Inside a sealed servo, one part carries motor, gear pins, output bearing and angle sensor. Datum: case centre, z 0 on its top, mm.

- Clamped there by four 2 mm screws at (±17.7, ±7.4), in a cover mouth 38.5 × 17.9. A 0.6 sealing cord lies against its edge.
- Motor Ø15.5 at (−10.41, 0), face at 4.7; boss Ø5 × 1; M1.6 screws at radius 5, 60° and 240°.
- Pins Ø1.17 at (−5.38, −3.54) and (−4.21, 3.11), gears from 6.4 and 8.1. Pin Ø1.47 at (2.24, 2.83), gear from 1.5, 170 N at its foot.
- Bearing Ø13 × 3 at (11.2, 0), underside −1.8, 170 N. A wheel turns above it from 1.6.
- Sensor below the bearing, face at −3.1: boss Ø5, pip Ø1 at radius 4.1, 35°; 1.7 screw at radius 8.4, 215°.
- Hollow below: x −2.5 to 18.9, y ±8.6, less a radius of 1.9 round the two screws at x 17.7, all corners rounded 2.1; holds down a board, top at −9.7.
- 100,000 yearly.

All the axes meet in this part, so one moulding in PBT-GF30 sets their distances in a single tool.

The flange is 1.2 mm thick and passes 0.4 under the output wheel. Over the motor it rises as a sleeve with a 0.8 wall. The thick pin stands 2.9 deep: 170 / (1.47 × 2.9) = 40 MPa on average; the higher pressure at the seat's mouth is still to be tested. Pins are 0.014 tight and the bearing 0.04. The bearing's floor is relieved inside the outer ring, so the inner ring turns free.

Eight small ribs on the edge, 0.04 tight in the cover's mouth, centre the deck without play. The edge also backs the sealing cord and must be free of scars, so the sprue stands on top of the motor sleeve and is nipped off there. Three posts, 1.6 across, reach down to the board.

The model, in CadQuery:

```python
"""Gear deck. Carries motor, pins, lower bearing and potentiometer, and holds the board down: high over the motor, low under the output.
Here z 0 is the servo's underside; the brief's z 0, the case's top, is JOINT_Z = 13.3."""

import math
import cadquery as cq


def polar(start, radius, degrees):
    return start[0] + radius * math.cos(math.radians(degrees)), start[1] + radius * math.sin(math.radians(degrees))


def moved(at, by):
    return at[0] + by[0], at[1] + by[1]


CASE_L = 40.8
CASE_W = 20.2
JOINT_Z = 13.3
DRAFT = 0.5
LEAD_IN = 0.3
WALL = 1.15
SCREW_INSET = 2.7
SCREW_X, SCREW_Y = CASE_L / 2 - SCREW_INSET, CASE_W / 2 - SCREW_INSET
SCREWS = [(i * SCREW_X, j * SCREW_Y) for i in (-1, 1) for j in (-1, 1)]
GROOVE_R = 0.5
DECK_PLAY = 0.03
MESHES = [(0.3, 9, 32), (0.3, 10, 35), (0.3, 9, 34), (0.4, 9, 38)]  # module, teeth of the pinion and of the wheel
CENTRES = [m * (small + large) / 2 for m, small, large in MESHES]
OUTPUT_AT = (11.2, 0)
THIRD_AT = polar(OUTPUT_AT, CENTRES[3], 162.5)
SECOND_AT = polar(THIRD_AT, CENTRES[2], 177.5)
FIRST_AT = polar(SECOND_AT, CENTRES[1], 260)
MOTOR_AT = (FIRST_AT[0] - math.sqrt(CENTRES[0] ** 2 - FIRST_AT[1] ** 2), 0)
THIN_BORE, THICK_BORE, PIN_PLAY, END_PLAY = 1.2, 1.5, 0.03, 0.1
FIRST_FOOT = 19.7
SECOND_FOOT = 21.4  # the pinion stands proud, so the wheel clears the bushes that hold the tops of the other two pins
THIRD_FOOT = 14.8
STAGES = [(FIRST_AT, THIN_BORE, FIRST_FOOT), (SECOND_AT, THIN_BORE, SECOND_FOOT), (THIRD_AT, THICK_BORE, THIRD_FOOT)]  # at, bore, foot
THICK_PIN_L = 16
PIN_TOP = 27.8
PIN_PRESS, BEARING_PRESS = 0.014, 0.04  # of the pins' feet and the outer rings in their moulded seats
BEARING_BORE = 7
BEARING_D = 13
LOWER_Z = 11.5
RACE, RING_RELIEF = 0.25, 0.15  # share of a bearing's section that each ring takes; only the outer ring meets the seat's floor
OUTER_RING_BORE = BEARING_D - RACE * (BEARING_D - BEARING_BORE)
MOTOR_D = 15.5
MOTOR_Z = 18
MOTOR_BOSS = 5
MOTOR_PLAY = 0.1
PILOT_PLAY = 0.02
MOTOR_SCREW = 1.6
MOTOR_SCREW_R = 5
MOTOR_SCREW_ANGLE = 60
MOTOR_SCREWS = [polar((0, 0), r, MOTOR_SCREW_ANGLE) for r in (MOTOR_SCREW_R, -MOTOR_SCREW_R)]
POT_Z = 10.2
POT_BOSS = 5
POT_PIP_AT, POT_PIP_D = polar((0, 0), 4.1, 35), 1
POT_EAR_AT = polar((0, 0), 8.4, 215)
POT_EAR_W = 3.6
POT_SCREW_PILOT = 1.45
BEARING_WALL = 1
CASE_WALL = 1.5
BAY_START = -2.5
BAY_R = 2.1
LOBE_R = 1.9
DECK_T, SLEEVE_WALL, PIN_WALL, PIN_FLOOR = 1.2, 0.8, 0.9, 0.9
DECK_Z, SLEEVE_R = JOINT_Z + DECK_T, (MOTOR_D + MOTOR_PLAY) / 2 + SLEEVE_WALL
DECK_LEAD_IN, DECK_HOLE = 0.15, 2.1
CRUSH, CRUSH_RIB_R, CRUSH_RIB_AT = 0.04, 0.5, 4.2  # eight ribs on its edge, two at each corner, centre the cover without play
LIP_PLAY, LIP_T, LIP_H, LIP_SOLID_FROM = 0.1, 0.85, 0.9, 8
POSTS, POST_D = [(0.2, -5.6), (14.2, 5.6), (0, 6)], 1.6
SPRUE_AT, SPRUE_D, SPRUE_TAPER = polar(MOTOR_AT, 5.5, 150), 2, 1  # it stands on the motor's sleeve, clear of gears and screws
SPRUE_Z, SPRUE_CUT = MOTOR_Z + DECK_T, SECOND_FOOT - END_PLAY  # it is nipped off level with the highest boss
BOARD_Z = 2.8
BOARD_T = 0.8


def level(z):
    return cq.Workplane("XY", origin=(0, 0, z))


def bay_lip(inset):
    """A slab as high as the lip, in the outline of the middle case's electronics bay moved in."""
    start, end = BAY_START + inset, CASE_L / 2 - CASE_WALL - inset
    lobes = level(JOINT_Z - LIP_H).pushPoints(SCREWS[2:]).circle(LOBE_R + inset).extrude(LIP_H)
    return (
        level(JOINT_Z - LIP_H)
        .center((start + end) / 2, 0)
        .rect(end - start, CASE_W - 2 * CASE_WALL - 2 * inset)
        .extrude(LIP_H)
        .cut(lobes)
        .edges("|Z")
        .fillet(BAY_R - inset)
    )


def turned(profile, at=(0, 0)):
    """The solid of a (radius, z) profile about an upright axis."""
    return cq.Workplane("XZ", origin=(*at, 0)).polyline(profile).close().revolve(360, (0, 0, 0), (0, 1, 0))


def cone(at, z, r, top, top_r):
    return turned([(0, z), (r, z), (top_r, top), (0, top)], at)


def seat(d, mouth, floor, at, lead_in=LEAD_IN):
    """A round hole from its mouth's height to its floor's, with a lead-in."""
    way = math.copysign(lead_in, floor - mouth)
    return turned([(0, mouth), (d / 2 + lead_in, mouth), (d / 2, mouth + way), (d / 2, floor), (0, floor)], at)


def deck_flange():
    """Lies in the top cover's mouth; the case screws pass through it"""
    inset = WALL + DECK_PLAY
    rib_inset = WALL - CRUSH + CRUSH_RIB_R
    flange = (
        level(JOINT_Z)
        .rect(CASE_L - 2 * inset, CASE_W - 2 * inset)
        .extrude(DECK_T)
        .edges("|Z")
        .fillet(GROOVE_R + WALL - inset)
        .faces(">Z")
        .edges()
        .chamfer(DECK_LEAD_IN)
    )
    rib = turned([(0, 0), (CRUSH_RIB_R, 0), (CRUSH_RIB_R, DECK_T - LEAD_IN), (CRUSH_RIB_R - 0.4, DECK_T), (0, DECK_T)]).val()
    for x, y in ((rib_inset, CRUSH_RIB_AT), (CRUSH_RIB_AT, rib_inset)):
        ribs = level(JOINT_Z).rarray(CASE_L - 2 * x, CASE_W - 2 * y, 2, 2).eachpoint(lambda loc: rib.moved(loc))
        flange = flange.union(ribs)
    return flange.cut(level(JOINT_Z).pushPoints(SCREWS).circle(DECK_HOLE / 2).extrude(DECK_T))


def deck_sprue(top):
    return level(SPRUE_Z).center(*SPRUE_AT).circle(SPRUE_D / 2).extrude(top - SPRUE_Z, taper=SPRUE_TAPER)


room_r, ear_at = SLEEVE_R - SLEEVE_WALL, moved(OUTPUT_AT, POT_EAR_AT)
lean = math.tan(math.radians(DRAFT + 0.1))
sleeve_top, third_foot = MOTOR_Z + DECK_T, PIN_TOP - THICK_PIN_L

# lip into the bay, filled in round the bearing
hollow = bay_lip(LIP_PLAY + LIP_T).intersect(
    level(JOINT_Z - LIP_H).center(LIP_SOLID_FROM - CASE_L / 2, 0).rect(CASE_L, CASE_W).extrude(LIP_H)
)
deck = deck_flange().union(bay_lip(LIP_PLAY).cut(hollow))

# Upper side: motor sleeve and pin bosses
standing = [(MOTOR_AT, SLEEVE_R, JOINT_Z, sleeve_top)]
standing += [(at, bore / 2 + PIN_WALL, z, foot - END_PLAY) for (at, bore, foot), z in zip(STAGES, (sleeve_top, sleeve_top, DECK_Z))]
for at, r, z, top in standing:
    deck = deck.union(cone(at, z, r + (top - z) * lean, top, r))
deck = deck.union(deck_sprue(SPRUE_CUT))

# Lower side: bosses for the third pin, the bearing and the potentiometer's screw, and three posts on the board
hanging = [(THIRD_AT, THICK_BORE / 2 + 1.5 * PIN_WALL, third_foot - PIN_FLOOR), (OUTPUT_AT, BEARING_D / 2 + BEARING_WALL, POT_Z), (ear_at, POT_EAR_W / 2, POT_Z)]
for at, r, z in hanging + [(post, POST_D / 2, BOARD_Z + BOARD_T) for post in POSTS]:
    deck = deck.union(cone(at, z, r, JOINT_Z, r + (JOINT_Z - z) * lean))

# Seats and holes
deck = deck.cut(cone(MOTOR_AT, JOINT_Z, room_r + (MOTOR_Z - JOINT_Z) * lean, MOTOR_Z, room_r))
deck = deck.cut(seat(MOTOR_BOSS + PILOT_PLAY, MOTOR_Z, sleeve_top, MOTOR_AT))
deck = deck.cut(level(MOTOR_Z).center(*MOTOR_AT).pushPoints(MOTOR_SCREWS).circle(MOTOR_SCREW / 2 + 0.1).extrude(DECK_T))
for (at, bore, foot), floor in zip(STAGES, (MOTOR_Z, MOTOR_Z, third_foot)):
    deck = deck.cut(seat(bore - PIN_PLAY - PIN_PRESS, foot - END_PLAY, floor, at, 0.1))
deck = deck.cut(seat(BEARING_D - BEARING_PRESS, DECK_Z, LOWER_Z, OUTPUT_AT))
deck = deck.cut(level(LOWER_Z).center(*OUTPUT_AT).circle(OUTER_RING_BORE / 2).extrude(-RING_RELIEF))
deck = deck.cut(seat(POT_BOSS + PILOT_PLAY, POT_Z, LOWER_Z, OUTPUT_AT))
deck = deck.cut(seat(POT_PIP_D + PILOT_PLAY, POT_Z, LOWER_Z, moved(OUTPUT_AT, POT_PIP_AT), 0.15))
deck = deck.cut(seat(POT_SCREW_PILOT, POT_Z, DECK_Z, ear_at, 0.2))

result = deck
```
